Each ear of the robot's head glows and hides a loudspeaker. You're designing the body that holds it all, 200 a year. It fits from outside into a 76 mm hole in a ball of 187 mm outside radius and 3 mm wall. The hole's axis goes through the ball's centre, which is datum. The hole is split between two shells, and service needs the ear to come off again without damage.

The loudspeaker has a 52 mm square flange with holes 42 mm apart for 2.9 mm tapping screws, a 47 mm body reaching 32 mm inward, and stands 2 mm proud of its seat. Outside it, a 100 mm disc with a 3 mm rim is bonded on, seated 196 mm from the datum. An adhesive LED ring, 112 × 98 × 1.6 mm, must light the ear's outer slope evenly. The whole weighs about 0.2 kg.

Snap arms, screw bosses and a light-passing slope in one piece, 200 times a year: I sinter it in PA12, which is tough and translucent.

The ring is 152 mm across and rests on the ball outside the hole. Its slope is 3 mm thick all over; the LED ring sticks behind the inner web. The slope starts at 116 mm diameter, (116 - 112) / 2 = 2 mm outside the LED ring's edge. If it ran on up to the disc's seat, its inner 6 mm would merge with that web, grow to 7 mm thick and have the LED ring's board behind it, and so stay darker. Instead a flat, 6 mm wide and 3.5 mm below the seat, lies between seat and slope; it stays dark, as a border round the disc. A lit sample must still show that the slope's outer end, 20 mm from the LED ring's edge, is no darker than the rest. The speaker seats 192 mm from the datum, recessed 4 mm under the disc's seat, so it stays clear of the disc's rim plane. Four bosses take its screws.

Four arms, each 1.5 mm thick, hook behind the shell. A barb must spring in 0.8 mm over about 10 mm of length: 1.5 × 1.5 × 0.8 / 10² = 1.8 % strain. The barbs' backs slope, so the ear can be prised off. Eight stiff guides between the arms, 0.1 mm clear of the hole, take side loads. Sintering holds such a diameter only to about ±0.3 mm, more than the 0.2 mm of play across it, so guides that bind are filed to fit. The part is printed standing on its edge, so that the arms bend along the layers instead of splitting between them.

The part in build123d (millimetres):

```python
"""Ear ring. A diffuser that carries the loudspeaker and snaps into the helmet's hole; z runs out from the head's middle."""

import math
from build123d import *

DOWN = (Align.CENTER, Align.CENTER, Align.MAX)
SIDES = (1, -1)  # left, right
WALL = 3  # formed ABS covers
BOND = 0.1
HEAD_R = 187
EAR_R = 76
EAR_X = 196
EAR_DISC_R = 50
EAR_HOLE = 76
SPEAKER_X, SPEAKER_HOLES = 192, 42


def outline(corners, inset=0):
    """A face through (x, y, corner radius), drawn in by inset."""
    with BuildSketch() as face:
        points = [c[:2] for c in corners]
        turn = sum(a[0] * b[1] - b[0] * a[1] for a, b in zip(points, points[1:] + points[:1]))
        Polygon(*(points if turn > 0 else points[::-1]), align=None)
        for x, y, radius in corners:
            if radius:
                fillet(face.vertices().sort_by_distance((x, y, 0))[0], radius)
        if inset:
            offset(amount=-inset, kind=Kind.INTERSECTION)
    return face.sketch


def grid(pitch, x=0, y=0):
    return [(x + a * pitch[0] / 2, y + b * pitch[1] / 2) for a in SIDES for b in SIDES]


def holes(places, diameter, depth=None):
    """Drills the piece that is being built: through all, or depth to each side of the places."""
    with Locations(*places):
        Cylinder(diameter / 2, 2 * (depth or 1500), mode=Mode.SUBTRACT)


rim, hole = math.sqrt(HEAD_R**2 - EAR_R**2), EAR_HOLE / 2
seat, catch = math.sqrt((HEAD_R + BOND) ** 2 - (EAR_R - 2.5) ** 2), math.sqrt((HEAD_R - WALL) ** 2 - hole**2) - 0.3
with BuildPart() as ring:
    with BuildSketch(Plane.XZ):  # the slope starts outside the LED ring, whose board would darken it; a flat leads to the disc's seat
        add(outline([(EAR_R, rim + BOND, 0), (EAR_R, rim + 11, 6), (EAR_DISC_R + 8, EAR_X - 3.5, 0), (EAR_DISC_R + 2, EAR_X - 3.5, 2),
                     (EAR_DISC_R + 2, EAR_X, 0), (EAR_DISC_R - 5, EAR_X, 0), (EAR_DISC_R - 5, SPEAKER_X, 0), (24.2, SPEAKER_X, 0),
                     (24.2, SPEAKER_X - 3, 0), (EAR_DISC_R + 8, SPEAKER_X - 3, 0), (EAR_R - 2.5, rim + 9, 4), (EAR_R - 2.5, seat, 0)]))
    revolve(axis=Axis.Z)
    for a in range(39, 360, 90):  # snap arms; the barb's back slopes, so that the ear can be prised off
        with BuildSketch(Plane.XZ.rotated((0, 0, a))):
            Polygon((hole - 1.6, SPEAKER_X - 2), (hole - 1.6, catch - 3.4), (hole - 0.4, catch - 3.4), (hole + 0.8, catch - 1), (hole + 0.8, catch - 0.5), (hole - 0.1, catch + 0.3),
                    (hole - 0.1, SPEAKER_X - 2), align=None)
        revolve(axis=Axis.Z, revolution_arc=12)
    for a in [*range(7, 360, 90), *range(55, 360, 90)]:  # stiff guides between them take the side loads
        with BuildSketch(Plane.XZ.rotated((0, 0, a))):
            Polygon((hole - 3.5, SPEAKER_X - 2), (hole - 2.5, catch - 1), (hole - 0.8, catch - 1), (hole - 0.1, catch), (hole - 0.1, SPEAKER_X - 2), align=None)
        revolve(axis=Axis.Z, revolution_arc=28)
    with Locations(*[(x, y, SPEAKER_X) for x, y in grid((SPEAKER_HOLES,) * 2)]):
        Cylinder(3.5, 6.5, align=DOWN)
    holes(grid((SPEAKER_HOLES,) * 2), 2.2)

result = ring.part
```
